A drag chain brings cables and air tubes to the tool on a linear module. It needs a bed along the module's side.

Datum: x from the module's middle, y outward from the base's side face, z up from the underside.
- Base: 20 mm thick, with M3 threads in its side at x = 0, ±160 and ±320, z = 16.
- Chain: 41 wide and 20 high, its middle at y = 35. Its fixed end bracket covers x = -355 to -315 and needs two M4 studs at x = -339, y = 27.5 and 42.5. The nuts go on from the chain's side.
- The chain's loop reaches x = 425.
- Nothing may stand below z = 0, where the module is bolted to a flat face.
- The module works on its side with this piece uppermost, so the chain also runs on edge. Chain and lines weigh under 1 kg.
- Dust and chips; 300 a year.

The chain must be guided on both sides, because the module may lie flat or on edge. A channel of 1 mm stainless 304 does this with two bends. It is 66 mm wide, which leaves 13.5 mm beside the chain on the base's side and 9.5 mm on the other.

The inner wall is 18.5 mm high, level with the base's top, and has five 3.4 mm holes for the screws. The outer wall is only 12.5 mm, lower than the chain, so a hand can lift the chain out. The floor lies 1.5 mm above the module's underside. A flush floor would leave no room for error: the screw holes let the tray drop 0.2 mm, and a bend 1° out lowers the floor's outer edge by another 1.1 mm, so it could foul a mounting face that reaches under it. The two come to 1.3 mm, which the 1.5 mm covers. The screw holes are 14.5 mm above the floor's underside.

At 845 mm, from x = -390 to 455, the tray reaches 30 mm past the loop and 35 mm past the end bracket. Two 4 mm holes take clinch studs, which stay put while the nuts are tightened from above. The walls' free corners are rounded to 2 mm, since cables and hands pass there.

The part in build123d (millimetres):

```python
"""Chain tray. x runs from the tray's own middle, which lies at x = 32.5 on the module; y points toward the base, so outward is -y; z runs up from the module's underside."""

from dataclasses import dataclass
from typing import NamedTuple
from build123d import *

BASE_T = 20
END_T = 10
SHEET_T, SHEET_R = 1, 1  # the sheet's thickness and inner bend radius
LEDGE_IN = 9.5
RAIL_IN = 29.5  # rail's axis from the beam's outer face
STRIP_SHORT = 1
RAIL_PITCH = 60
RAIL_END = 30
CARRIAGE_IN, STEP_IN = 13, 6.5  # top face and step from the unit's side
FLANGE_T = 10
MOTOR_AT = 94  # the motor's face from the screw's shoulder
MOTOR_L = 88
MOTOR_GAP = 4
NUT_FACE = -35
BUFFER_FACE = 7
TAIL_INSET = 12
BUFFER_H = 25
BUFFER_PLATE_T = 10
HOME_OFFSET = 60
FLAG_L = 44
FLAG_X = (NUT_FACE + BUFFER_FACE) / 2  # its middle, on the nut housing's side
BAR_YS = (-68, 0, 68)
BAR_RISE = 4


@dataclass(frozen=True)
class Unit:
    """The module's sizes; here x runs along the module from its middle. The tray uses only the width."""

    name: str
    at: tuple
    length: float
    width: float
    base: tuple  # from, to
    end_low: dict  # underside of each end plate
    cover_top: float
    cover_xs: tuple  # pairs of cover screws
    carriage: tuple  # its ends from the middle of the four blocks
    drawn: float  # where the blocks' middle stands
    stroke: float  # between the limit sensors
    folds: int
    fold_top: float
    end_bar_ys: tuple  # screws of the bellows bars on the end plates
    payload: float  # kg
    overtravel: float  # from limit sensor to buffer
    rail_from: float
    rail_holes: int
    beam_screws: tuple  # count, pitch
    strip_screws: tuple
    dowel_x: float
    mounts: int
    clip_xs: tuple
    relief_x: float

    place = property(lambda u: Location((u.at[0], u.at[1], 0), (0, 0, u.at[2])))
    inner = property(lambda u: u.length / 2 - END_T)  # inner face of an end plate
    wall = property(lambda u: u.width / 2 - SHEET_T)  # inner face of a cover
    rail_y = property(lambda u: u.wall - RAIL_IN)
    ledge_y = property(lambda u: u.wall - LEDGE_IN)
    rail_l = property(lambda u: (u.rail_holes - 1) * RAIL_PITCH + 2 * RAIL_END)
    rail_xs = property(lambda u: [u.rail_from + RAIL_END + k * RAIL_PITCH for k in range(u.rail_holes)])
    strip_half = property(lambda u: u.inner - STRIP_SHORT)
    top_half = property(lambda u: u.width / 2 - CARRIAGE_IN)
    step_half = property(lambda u: u.width / 2 - STEP_IN)
    bar_z = property(lambda u: u.fold_top + BAR_RISE)
    motor_x = property(lambda u: u.inner - MOTOR_GAP - MOTOR_L)
    datum = property(lambda u: u.motor_x - MOTOR_AT)  # the screw's shoulder at the fixed bearings
    right_stop = property(lambda u: u.datum - BUFFER_PLATE_T - BUFFER_H - BUFFER_FACE)
    left_stop = property(lambda u: u.right_stop - u.stroke - 2 * u.overtravel)
    support_x = property(lambda u: u.left_stop + NUT_FACE - FLANGE_T - BUFFER_H)  # face of the support block
    thread_l = property(lambda u: u.datum - u.support_x + TAIL_INSET)
    left_limit = property(lambda u: u.left_stop + u.overtravel + FLAG_X - FLAG_L / 2)
    sensor_xs = property(lambda u: (u.left_limit, u.left_limit + HOME_OFFSET, u.left_limit + u.stroke + FLAG_L))
    cuff_ys = property(lambda u: (u.end_bar_ys, BAR_YS, BAR_YS, u.end_bar_ys))  # screws of the bellows' four cuffs, from the left
    gaps = property(lambda u: ((-u.inner, u.drawn + u.carriage[0]), (u.drawn + u.carriage[1], u.inner)))  # closed by the bellows


LEFT, RIGHT = -1, 1
TOOL_KG = 30
X = Unit("X", at=(0, 0, 0), length=800, width=188, base=(-550, 390), end_low={LEFT: BASE_T, RIGHT: 0}, cover_top=95, cover_xs=(-361, -115, 131, 377),
         carriage=(-90, 140), drawn=-31, stroke=330, folds=36, fold_top=89, end_bar_ys=(-75, -32, 32, 75), payload=TOOL_KG, overtravel=20,
         rail_from=-335, rail_holes=10, beam_screws=(6, 130), strip_screws=(4, 170), dowel_x=290, mounts=4, clip_xs=(-100, 10, 120), relief_x=335)
TRAY, TRAY_W, TRAY_OUTER_H, TRAY_INNER_H, TRAY_CORNER = (-390, 455), 66, 14, 20, 2  # the walls' tops are measured from the module's underside
TRAY_RISE = 1.5  # the floor's underside above the module's: room for play in the screw holes and a bend 1 degree out
TRAY_SCREWS, TRAY_SCREW_Z = (5, 160), 16
CHAIN_FROM = -315
CHAIN_Y = -129
CHAIN_STUDS = (24, 15)
CLEARANCE = {3: 3.4, 4: 4.5, 5: 5.5, 6: 6.6, 10: 11}
COUNTERBORE = {5: 9.5, 6: 11, 10: 17}
DOWN = (0, 0, -1)
TOP = (Align.CENTER, Align.CENTER, Align.MAX)


class Holes(NamedTuple):
    """Like holes that start at the points `at` and run along `way`."""

    kind: str
    d: float
    depth: float
    at: list
    way: tuple
    through: bool = False
    pilot: float = 0  # drill under a tap or reamer, and its depth
    pilot_depth: float = 0
    head: float = 0  # counterbore, and its depth
    sink: float = 0
    lead: float = 0  # lead-in chamfer


def clear(m, depth, at, way=DOWN, sink=0):
    return Holes("drill", CLEARANCE[m], depth, at, way, True, head=COUNTERBORE[m] if sink else 0, sink=sink)


def milled(d, depth, at, way, through=False):
    return Holes("mill", d, depth, at, way, through)


def seats(holes, grip=0):
    """Where the heads of the screws bear: in the counterbore, or on a piece `grip` thick that lies over the hole."""
    way = Vector(holes.way)
    return [Plane(Vector(p) + way * (holes.sink - grip), z_dir=-way).location for p in holes.at]


def cut_holes(table):
    """Takes a table of holes out of the piece that is being built."""
    for h in table.values():
        with Locations(*seats(h, h.sink)):
            Cylinder(h.d / 2, h.depth, align=TOP, mode=Mode.SUBTRACT)
            if h.pilot_depth > h.depth:
                Cylinder(h.pilot / 2, h.pilot_depth, align=TOP, mode=Mode.SUBTRACT)
            if h.sink:
                Cylinder(h.head / 2, h.sink, align=TOP, mode=Mode.SUBTRACT)
            if h.lead:
                Cone(h.d / 2, h.d / 2 + h.lead, h.lead, align=TOP, mode=Mode.SUBTRACT)


def row(count, pitch):
    return [(k - (count - 1) / 2) * pitch for k in range(count)]


def folded(path, length):
    """A sheet along x whose middle plane runs through the points (y, z), bent at each inner one."""
    with BuildPart() as sheet:
        with BuildSketch(Plane.YZ):
            with BuildLine():
                FilletPolyline(*path, radius=SHEET_R + SHEET_T / 2)
            trace(line_width=SHEET_T)
        extrude(amount=length / 2, both=True)
    return sheet.part


def tray_path():
    """The inner wall lies on y = 0, against the base."""
    a, b, z = -SHEET_T / 2, SHEET_T / 2 - TRAY_W, TRAY_RISE + SHEET_T / 2
    return [(b, TRAY_OUTER_H), (b, z), (a, z), (a, TRAY_INNER_H)]


def tray_holes():
    middle = sum(TRAY) / 2
    return {
        "fixing": clear(3, SHEET_T, [(x - middle, -SHEET_T, TRAY_SCREW_Z) for x in row(*TRAY_SCREWS)], (0, 1, 0)),
        "chain studs": milled(4, SHEET_T, [(CHAIN_FROM - CHAIN_STUDS[0] - middle, CHAIN_Y + X.width / 2 + y, TRAY_RISE + SHEET_T) for y in row(2, CHAIN_STUDS[1])], DOWN, True),
    }


with BuildPart() as sheet:
    add(folded(tray_path(), TRAY[1] - TRAY[0]))
    fillet(sheet.edges().filter_by(Axis.Y).group_by(SortBy.LENGTH)[0], TRAY_CORNER)  # the walls' free corners
    cut_holes(tray_holes())

result = sheet.part
```
